Forearm beam of a ceiling-hung robot; holds belts and cables. 150 a year. Datum: elbow axis x = 0, underside z = 0.

- Top z = 70, spacer: spigot 60, sixteen M5 on 77 from 0°, dowel 5 (47.5, 0); screwed from inside.
- Spindle below, x = −385: spigot 64, six M4 on 76 from 30°; 80 pulley enters from above.
- Lift, x = −291. Below: 60-square motor, pilot 50, M4 on 70 from 45°. Above: spigot 50, M5 (−353, ±38), (−319, ±38), (−270.5, −38), dowel 5 (−336, −36). Rail block, x −361 to −317, y ±15, dips to z = 56.
- Roll motor, 60 square, through top: M5 (−228 ± 22, ±38), 4 travel.
- Idler, from below: M5 (−113, ±11), (−102, ±11), travel −8/+2; draw block M4 (−86, ±8).
- Cable guard M3: (−254, 33), (−119, 33).
- Covers: top M3 (−425, ±50.5), (−187, ±50); bottom M4 (−291 ± 39, ±43).
- End covers, x = −443 and 72: four M3 each, y ±54.5, z 4 and 66.
- Elbow's setting pin 8, through roof and floor: (41, 47). Earth screw M4 in the floor, driven from above: (58, 36).
- Motor leads: lift's down through the floor at y = 39, roll's up through the roof at y = 36.
- Elbow tilt 258 N m.

The drives stand in one row, so a straight box carries them all. It is sawn from a 6063-T6 extrusion, 126 mm wide, and milled to 70 mm high. The room inside is 110 × 52 mm, under an 8 mm roof and over a 10 mm floor that takes most of the threads.

Alignment matters most. The pilots for spacer, spindle and lift are bored in one set-up, which holds the distances between the three axes. The pilots are too short to set a direction: the axes stay parallel because top and underside, on which the three parts seat, are milled flat and parallel.

Many openings are unavoidable. The worst place is beside the roll motor, where the roof's window and cable way lie over the idler's opening in the floor. About 750,000 mm⁴ remain there. Even the full 258 N m would give less than 15 MPa, so no ribs are needed.

The idler enters through a 108 × 84 mm opening below, closed by a flush lid. Its slots are sunk 6 mm, so washers and screw heads lie inside the floor. A second lid gives access to the spacer's screws.

CAD program (FreeCAD, mm):

```python
"""Link 2."""

import math

import FreeCAD as App
import Part
from FreeCAD import Vector

PRESS = 0.02  # a dowel's hole in this part is this much over the pin, which is pressed into the spacer or the lift
LEAD = 0.5  # lead-in chamfer
EDGE_BREAK = 0.4  # chamfer of milled edges that a hand meets
PITCH = {3: 0.5, 4: 0.7, 5: 0.8, 6: 1.0, 8: 1.25}
CLEAR = {3: 3.4, 4: 4.5, 5: 5.5, 6: 6.6, 12: 13.5}
HEAD_ROOM = {3: 6.5, 4: 8, 5: 10, 6: 11, 12: 20}
SINK = 2.24  # ISO 10642: head over thread
UP, DOWN = 1, -1


def ring(d, n, start=0, x=0):
    """n places on a circle of diameter d round (x, 0)."""
    turns = [math.radians(start + 360 * k / n) for k in range(n)]
    return [(x + d / 2 * math.cos(t), d / 2 * math.sin(t)) for t in turns]


def four(dx, dy, x=0, y=0):
    return [(x + i * dx, y + j * dy) for i, j in ((1, 1), (-1, 1), (-1, -1), (1, -1))]


def pair(x, y):
    return [(x, y), (x, -y)]


def shifted(spots, x, y=0):
    return [(u + x, v + y) for u, v in spots]


def toothed(pitch, teeth, n1, n2):
    """The distance of the axes of two pulleys with an HTD belt round them."""
    r1, r2, c = n1 * pitch / math.tau, n2 * pitch / math.tau, teeth * pitch / 3
    for _ in range(20):
        lean = math.asin((r1 - r2) / c)
        c = (teeth * pitch - r1 * (math.pi + 2 * lean) - r2 * (math.pi - 2 * lean)) / (2 * math.cos(lean))
    return c


ARM_2 = 385
ZERO_D = 8
ZERO_J2 = (41, 47)
BELT_SPINDLE_C, BELT_ROLL_C = toothed(5, 123, 48, 18), toothed(3, 100, 24, 80)
MOTOR_LIFT = dict(pilot=50, circle=70)
J2 = dict(out_circle=77)
OUT_SCREWS = 16
EARTH_LINK_2 = (58, 36)
SLOT_TRAVEL = 4
LINK_PILOT = 60
DOWEL = 5
DOWEL_X = 47.5
LINK_2 = dict(wide=126, flat=117, high=70, front=-443, rear=72, room=110, floor=10, roof=8, screws=four(54.5, 31))  # x from the elbow
LINK_EDGE = 1.5
LINK_ROOM_R = 4
OPENING_D, LID_D, LID_T, LID_PLAY = 88, 108, 3, 0.6
LID_SCREWS = ring(98, 4, 45)
WINDOW_R = 6
ACCESS_D = 8
SPACER_HOLES = ring(J2["out_circle"], OUT_SCREWS)
SPINDLE_PILOT = 64
SPINDLE_SCREWS = ring(76, 6, 30)
PULLEY_HOLE = 86
IDLER_X = -ARM_2 + BELT_SPINDLE_C
ROLL_X = IDLER_X - BELT_ROLL_C
IDLER_REAR = 65
IDLER_SCREWS = pair(48.5, 11) + pair(59.5, 11)
IDLER_SUNK = 6
IDLER_SLACK, IDLER_TAKE_UP = 8, 2  # forward, to get both belts over their flanges, and back
DRAW_L = 12
DRAW_GAP = 4
DRAW_SCREWS = pair(0, 8)
DRAW_X = IDLER_X + IDLER_REAR + DRAW_GAP + DRAW_L / 2
ROLL_LID_X, ROLL_LID, ROLL_OPENING, ROLL_LID_SCREWS = 199 - ARM_2, (114, 104), (108, 84), four(40, 47)  # the idler goes in and out here with its belts
GUARD_FRONT = -262
GUARD_FOOT = 16
GUARD_SCREWS = [(GUARD_FRONT + GUARD_FOOT / 2, 33), (-119, 33)]
ROLL_WINDOW = (68, 63)
CABLE_WAY = (24, 12.5)
ROLL_SCREWS = four(22, 38)  # in slots: the motor stands in the open, and is pulled forward with 100 N to tighten its belt
LIFT_X = 94  # ball screw behind the quill
LIFT_POCKET, LIFT_SUNK, LIFT_CABLE_WAY, LIFT_CABLE_Y = 62, 3, (38, 11), 41
LIFT_SCREWS, LIFT_DOWEL = pair(-62, 38) + pair(-28, 38) + [(20.5, -38)], (-45, -36)  # the dowel clocks the lift to the quill
RAIL_Y = 15
RAIL_PLAY = 2
RAIL_WAY, RAIL_WAY_L = 2 * (RAIL_Y + RAIL_PLAY), 50  # rail and block reach down through link 2's roof
COVER_SCREWS = pair(-40, 50.5) + pair(198, 50)
LOWER_SCREWS = four(39, 43)
SCREW_X = LIFT_X - ARM_2  # on link 2


def turned(points):
    """A turned shape, from (diameter, z)."""
    corners = [Vector(d / 2, 0, z) for d, z in points]
    half = Part.Face(Part.makePolygon(corners + corners[:1]))
    return half.revolve(Vector(0, 0, 0), Vector(0, 0, 1), 360)


def joined(arcs):
    """The face inside a round of arcs, with straight lines from each to the next."""
    edges = []
    for k, arc in enumerate(arcs):
        following = arcs[(k + 1) % len(arcs)]
        edges += [arc, Part.makeLine(arc.Vertexes[-1].Point, following.Vertexes[0].Point)]
    return Part.Face(Part.Wire(edges))


def oblong(long, wide, r, x=0, y=0, z=0):
    centres = four(long / 2 - r, wide / 2 - r, x, y)
    return joined([Part.makeCircle(r, Vector(u, v, z), Vector(0, 0, 1), 90 * k, 90 * k + 90) for k, (u, v) in enumerate(centres)])


def slot(x, y, wide, z, travel):
    return joined([Part.makeCircle(wide / 2, Vector(x + side * travel / 2, y, z), Vector(0, 0, 1), start, start + 180)
                   for side, start in ((1, -90), (-1, 90))])


def slots(spots, wide, z, depth, travel=SLOT_TRAVEL):
    return [slot(x, y, wide, z, travel).extrude(Vector(0, 0, depth)) for x, y in spots]


def plain(d, depth):
    return [(d, 0), (d, depth)]


def seat(d, depth, lead=LEAD):
    return [(d + 2 * lead, 0), (d, lead), (d, depth)]


def tapped(m, depth):
    """A blind thread, drilled three pitches deeper."""
    core = m - PITCH[m]
    return [(m, 0), (m, depth), (core, depth), (core, depth + 3 * PITCH[m])]


def countersunk(m, depth):
    return [(SINK * m, 0), (CLEAR[m], (SINK * m - CLEAR[m]) / 2), (CLEAR[m], depth)]


def bore_along(starts, way, shape):
    """Cutters for holes of a shape, (diameter, depth) from the mouth on."""
    cutter = turned([(0, 0), *shape, (0, shape[-1][1])])
    turn = App.Rotation(Vector(0, 0, 1), Vector(*way))
    return [cutter.transformed(App.Placement(Vector(*start), turn).toMatrix()) for start in starts]


def holes(spots, z, way, shape):
    return bore_along([(x, y, z) for x, y in spots], (0, 0, way), shape)


def motor_screws(motor, x=0):
    return ring(motor["circle"], 4, 45, x)


def link_outline(link):
    """The outside of a link's extrusion: flat above and below, bowed at the sides."""
    y, z = link["flat"] / 2, link["high"] / 2
    right = Part.Arc(Vector(y, -z, 0), Vector(link["wide"] / 2, 0, 0), Vector(y, z, 0)).toShape()
    left = Part.Arc(Vector(-y, z, 0), Vector(-link["wide"] / 2, 0, 0), Vector(-y, -z, 0)).toShape()
    return joined([right, left])


def link_room(link):
    return oblong(link["room"], link["high"] - link["floor"] - link["roof"], LINK_ROOM_R, y=(link["floor"] - link["roof"]) / 2)


CAP_THREAD = 8


def link_tube(link):
    """A length of extrusion, faced above and below, with its cap threads and, round the axis at x = 0, its pilot bore and service opening."""
    # x of the section lies along y, and its y along z
    end = App.Placement(Vector(link["front"], 0, link["high"] / 2), App.Rotation(Vector(1, 1, 1), 120)).toMatrix()
    length = link["rear"] - link["front"]
    tube = link_outline(link).transformed(end).extrude(Vector(length, 0, 0))
    tube = tube.makeFillet(LINK_EDGE, [e for e in tube.Edges if abs(e.Length - length) < 0.01])
    tube = tube.cut(link_room(link).transformed(end).extrude(Vector(length, 0, 0)))
    for x, way in ((link["front"], 1), (link["rear"], -1)):
        tube = tube.cut(bore_along([(x, y, z + link["high"] / 2) for y, z in link["screws"]], (way, 0, 0), tapped(3, CAP_THREAD)))
    tube = tube.cut(holes([(0, 0)], link["high"], DOWN, seat(LINK_PILOT, link["roof"])))
    tube = tube.cut(holes([(0, 0)], 0, UP, [*seat(LID_D + LID_PLAY, LID_T, EDGE_BREAK), (OPENING_D, LID_T), (OPENING_D, link["floor"])]))
    return tube.cut(holes(LID_SCREWS, 0, UP, plain(3, link["floor"])))


def roll_window():
    return [oblong(*ROLL_WINDOW, WINDOW_R, ROLL_X, z=LINK_2["high"]),
            oblong(CABLE_WAY[0], 2 * CABLE_WAY[1], WINDOW_R, ROLL_X, ROLL_WINDOW[1] / 2, LINK_2["high"])]


def roll_lid_outline(play=0, x=0):
    return oblong(ROLL_LID[0] + play, ROLL_LID[1] + play, WINDOW_R + play / 2, x)


def lift_cable_way():
    long, wide = LIFT_CABLE_WAY
    return slot(SCREW_X, LIFT_CABLE_Y, wide, 0, long - wide)


def mouth_edges(piece, long, wide, x):
    """The edges at z = 0 in a rectangle round (x, 0)."""
    centres = [(e, e.CenterOfMass) for e in piece.Edges]
    return [e for e, c in centres if abs(c.z) < 0.001 and abs(c.x - x) < long / 2 + 0.1 and abs(c.y) < wide / 2 + 0.1]


RAIL_WAY_X = (PULLEY_HOLE / 2 + LIFT_X - MOTOR_LIFT["pilot"] / 2) / 2 - ARM_2
LINK_2_TAPPED = shifted(SPINDLE_SCREWS, -ARM_2) + motor_screws(MOTOR_LIFT, SCREW_X) + shifted(LOWER_SCREWS, SCREW_X)
IDLER_SLOT_X = IDLER_X + (IDLER_SCREWS[0][0] - IDLER_SLACK + IDLER_SCREWS[-1][0] + IDLER_TAKE_UP) / 2
IDLER_SLOTS, IDLER_SLOT_L = pair(IDLER_SLOT_X, IDLER_SCREWS[0][1]), IDLER_SCREWS[-1][0] - IDLER_SCREWS[0][0] + IDLER_SLACK + IDLER_TAKE_UP

top, floor, roof = LINK_2["high"], LINK_2["floor"], LINK_2["roof"]
link = link_tube(LINK_2)
link = link.cut(holes(SPACER_HOLES, top, DOWN, plain(CLEAR[5], roof)))
link = link.cut(holes([(DOWEL_X, 0), *shifted([LIFT_DOWEL], SCREW_X)], top, DOWN, plain(DOWEL + PRESS, roof)))
link = link.cut(holes([(-ARM_2, 0)], top, DOWN, plain(PULLEY_HOLE, roof)))
link = link.cut(holes([(SCREW_X, 0)], top, DOWN, seat(MOTOR_LIFT["pilot"], roof)))
link = link.cut(oblong(RAIL_WAY_L, RAIL_WAY, WINDOW_R, RAIL_WAY_X, z=top).extrude(Vector(0, 0, -roof)))
link = link.cut(holes(shifted(LIFT_SCREWS, SCREW_X), top, DOWN, plain(5, roof)))
link = link.cut(holes(shifted(COVER_SCREWS, -ARM_2), top, DOWN, plain(3, roof)))
link = link.cut(holes([EARTH_LINK_2], top, DOWN, plain(ACCESS_D, roof)))
link = link.cut(holes([ZERO_J2], 0, UP, plain(ZERO_D, top)))
for window in roll_window():
    link = link.cut(window.extrude(Vector(0, 0, -roof)))
link = link.cut(slots(shifted(ROLL_SCREWS, ROLL_X), CLEAR[5], top, -roof))
link = link.cut(holes([(-ARM_2, 0)], 0, UP, seat(SPINDLE_PILOT, floor)))
link = link.cut(oblong(LIFT_POCKET, LIFT_POCKET, WINDOW_R, SCREW_X).extrude(Vector(0, 0, LIFT_SUNK)))
link = link.cut(holes([(SCREW_X, 0)], LIFT_SUNK, UP, seat(MOTOR_LIFT["pilot"], floor - LIFT_SUNK)))
link = link.cut(lift_cable_way().extrude(Vector(0, 0, floor)))
link = link.cut(holes([*LINK_2_TAPPED, EARTH_LINK_2], 0, UP, plain(4, floor)))
link = link.cut(slots(IDLER_SLOTS, CLEAR[5], 0, floor, IDLER_SLOT_L))
head_way = HEAD_ROOM[5] + 1
link = link.cut(slots(IDLER_SLOTS, head_way, 0, IDLER_SUNK, IDLER_SLOT_L)).removeSplitter()
link = link.makeChamfer(EDGE_BREAK, mouth_edges(link, IDLER_SLOT_L + head_way, 2 * IDLER_SCREWS[0][1] + head_way, IDLER_SLOT_X))
link = link.cut(roll_lid_outline(LID_PLAY, ROLL_LID_X).extrude(Vector(0, 0, LID_T))).removeSplitter()
link = link.makeChamfer(EDGE_BREAK, mouth_edges(link, ROLL_LID[0] + LID_PLAY, ROLL_LID[1] + LID_PLAY, ROLL_LID_X))
link = link.cut(oblong(*ROLL_OPENING, WINDOW_R, ROLL_LID_X).extrude(Vector(0, 0, floor)))
link = link.cut(holes(shifted(ROLL_LID_SCREWS, ROLL_LID_X), 0, UP, plain(3, floor)))
link = link.cut(holes(shifted(DRAW_SCREWS, DRAW_X), 0, UP, countersunk(4, floor)))
link = link.cut(holes(GUARD_SCREWS, 0, UP, countersunk(3, floor)))

result = link.removeSplitter()
Part.show(result)
```
